This is the beam that carries the centre wing of a 36 kg drone, and joins its two outer panels. Distances are from the aircraft's centre line.

The centre wing ends at 1,110 mm each side. There each outer panel brings a round tube of 36.0 mm, which must slide 250 mm into the beam by hand and come out again. A vertical M5 screw at 1,050 mm pins it. In the middle, a 36 x 1 mm stiffening tube of aluminium 7075, 900 mm long, will be bonded inside.

The wing is 58 mm deep at this place. Ribs are threaded on from the ends, and their holes will be cut to suit you.

Worst case is the landing, when the engines bend the wing down: 700 N m in the middle, and 355 N m at the ends of the stiffening tube. Weight counts. We need twelve a year.

Everything that meets this beam is round and comes in from the ends, so it is a drawn tube. It is sawn to 2,220 mm and drilled in a jig.

The bore has to take a 36 mm tube by hand and also leave a glue line in the middle. A 38.1 x 0.9 tube has a bore of 36.3, which gives 0.3 mm for both.

Just outside the stiffening tube, this tube stands alone. Its section modulus is 956 mm³, so 355 N m makes 371 MPa. Aluminium 6061 yields at about 275 MPa and would fail; 7075-T6 yields at about 500. In the middle both tubes together have 1,840 mm³, and 700 N m makes 380 MPa.

The only holes are 5.2 mm, for the pinning screws. They lie 60 mm from the ends, far from the highest bending. The tube weighs about 0.66 kg.

The model, in CadQuery:

```python
"""Main spar.

The tube lies along z, which runs from the aircraft's centre line to the right; x is forward and y is up.
So the direction named LEFT is upward here, and the screw holes are vertical.
"""

import cadquery as cq

SIDES = (-1, 1)  # left, right
BREAK_Y = 1110
SPAR_D = 38.1
SPAR_WALL = 0.9
LOCK_Y = 1050
LOCK_HOLE = 5.2
FORE = (1, 0, 0)
LEFT = (0, 1, 0)


def sleeve(bore, d, length, z=0):
    return cq.Workplane("XY", origin=(0, 0, z)).circle(d / 2).circle(bore / 2).extrude(length)


holes = (
    cq.Workplane(cq.Plane(origin=(0, 0, 0), xDir=FORE, normal=LEFT))
    .pushPoints([(0, s * LOCK_Y) for s in SIDES])
    .circle(LOCK_HOLE / 2)
    .extrude(SPAR_D, both=True)
)

spar = sleeve(SPAR_D - 2 * SPAR_WALL, SPAR_D, 2 * BREAK_Y, -BREAK_Y).cut(holes)

result = spar
```
